Each side of a rover swings on a pivot that joins two suspension tubes outside the chassis to a lever inside it; four of these pivots are needed a year. Measured along the pivot axis from the side panel's inner face, two bearings of 25 mm bore sit 0 to 12 and 26 to 38 mm inboard, and the lever, 16 mm wide with an 8 mm key, sits 52 to 68 mm inboard. The tubes' aluminium end stubs, 29.9 mm thick, aim at a point 42 mm outboard and run 400 mm forward or back, 113 up and 182 out; a stone can push one wheel with 840 N, 224 mm outboard, the lever passes up to 80 N m, and four 4 mm cables must run from the chassis into the tubes.

At the outer bearing the stone's push bends the pivot with 840 × 0.230 = 193 N m. Shaft and head are therefore one piece, turned from 6061 bar, which also welds to the stubs.

The 25 mm journal has a 13 mm bore. Four 4 mm cables bundle to under 10 mm, and the stress stays at 136 MPa. A 31 mm collar bears on the outer bearing's inner ring. Beyond it the head is 46 mm across, with two 30 mm sockets milled at the tubes' compound angle.

From each socket a 14 mm hole meets the bore. The cables have to turn a sharp corner there, so they are fished round through a small hole on top, which a screw then shuts. A keyway 4 mm deep takes the lever's torque. After welding, hub and stubs are aged together, because the weld softens the alloy.

The part in build123d (millimetres):

```python
"""Rocker hub."""

from build123d import *

Y = Vector(0, 1, 0)
Z = Vector(0, 0, 1)
BOTH = (-1, 1)
EDGE = 0.4
WIDTH = 380
PANEL = 4
PIVOT_Z = 255
PIVOT_Y = 228
AXLE_X, AXLE_Y, STUB_Z = 400, 410, 368
PIVOT_OUT = PIVOT_Y - (WIDTH / 2 - PANEL)  # from the side panel's inner face
ROCKER_SPAN = Vector(AXLE_X, STUB_Z - PIVOT_Z, AXLE_Y - PIVOT_Y)  # along, up, outboard
HUB_STUB_SEAT = 16
HUB_SOCKET = 30
HUB_STUB_BORE = 14
HUB_OUTSIDE, HUB_PLUG = 46, 5  # the cables are fished round the hub's corner through a hole that a screw shuts
PIVOT_FLOOR = PIVOT_OUT + 6
PIVOT_SHAFT = 25
PIVOT_BORE = 13
LEVER_Z = -68
LEVER_KEY, LEVER_KEY_AT = (8, 18, 4, 3.3), Vector(0, PIVOT_SHAFT / 2, LEVER_Z + 7)  # width, length, depth in this shaft and in the lever


def facing(at, way, along=None):
    """A place whose z points along way."""
    return Location(Plane(Vector(at), x_dir=along, z_dir=way))


def boss(d, spots, way, length, mode=Mode.ADD):
    with Locations(*[facing(spot, way) for spot in (spots if isinstance(spots, list) else [spots])]):
        Cylinder(d / 2, length, align=(Align.CENTER, Align.CENTER, Align.MIN), mode=mode)


def hole(d, spots, way, depth):
    boss(d, spots, way, depth, Mode.SUBTRACT)


def keyway(key, at, way):
    """DIN 6885, along z."""
    with BuildSketch(Plane(at, Z, way)) as sketch:
        SlotOverall(key[1], key[0])
    extrude(sketch.sketch, key[2], dir=-way, mode=Mode.SUBTRACT)


def outline(plane, points, radius=0):
    with BuildSketch(plane) as sketch:
        Polygon(*points, align=None)
        if radius:
            fillet(sketch.vertices(), radius)
    return sketch.sketch


def turned(outside, inside=(), edge=EDGE):
    """Revolves steps about z, each (diameter, from, to) or (diameter, from, to, end diameter), in rising z; square outer corners get a lead-in."""
    def run(steps):
        return [Vector(d / 2, z) for step in steps for d, z in ((step[0], step[1]), (step[-1] if len(step) > 3 else step[0], step[2]))]
    points = run(outside) + run(inside or [(0, outside[0][1], outside[-1][2])])[::-1]
    points = [p for p, q in zip(points, points[1:] + points[:1]) if (p - q).length > 1e-6]
    profile = []
    for before, p, after in zip(points[-1:] + points, points, points[1:] + points[:1]):
        a, b = p - before, after - p
        if edge and p.X > 0 and a.cross(b).Z > 0 and abs(a.dot(b)) < 1e-6 and min(a.length, b.length) > 2.4 * edge:
            profile += [p - a.normalized() * edge, p + b.normalized() * edge]
        else:
            profile.append(p)
    revolve(outline(Plane.XZ, [(p.X, p.Y) for p in profile]), Axis.Z)


def rocker_ways():
    return [Vector(a * ROCKER_SPAN.X, ROCKER_SPAN.Y, ROCKER_SPAN.Z).normalized() for a in BOTH]


centre = Vector(0, 0, PIVOT_OUT)
with BuildPart() as hub:
    turned([(PIVOT_SHAFT, LEVER_Z - 6, 0), (31, 0, PIVOT_OUT - 16), (HUB_OUTSIDE, PIVOT_OUT - 16, PIVOT_OUT + 27)],
           [(PIVOT_BORE, LEVER_Z - 6, PIVOT_FLOOR), (0, PIVOT_FLOOR, PIVOT_OUT + 27)], edge=0.6)
    for way in rocker_ways():
        hole(HUB_SOCKET, centre + way * HUB_STUB_SEAT, way, 20)
        hole(HUB_STUB_BORE, centre, way, 20)
    hole(HUB_PLUG, centre, Y, HUB_OUTSIDE)
    keyway(LEVER_KEY, LEVER_KEY_AT, Y)

result = hub.part
```
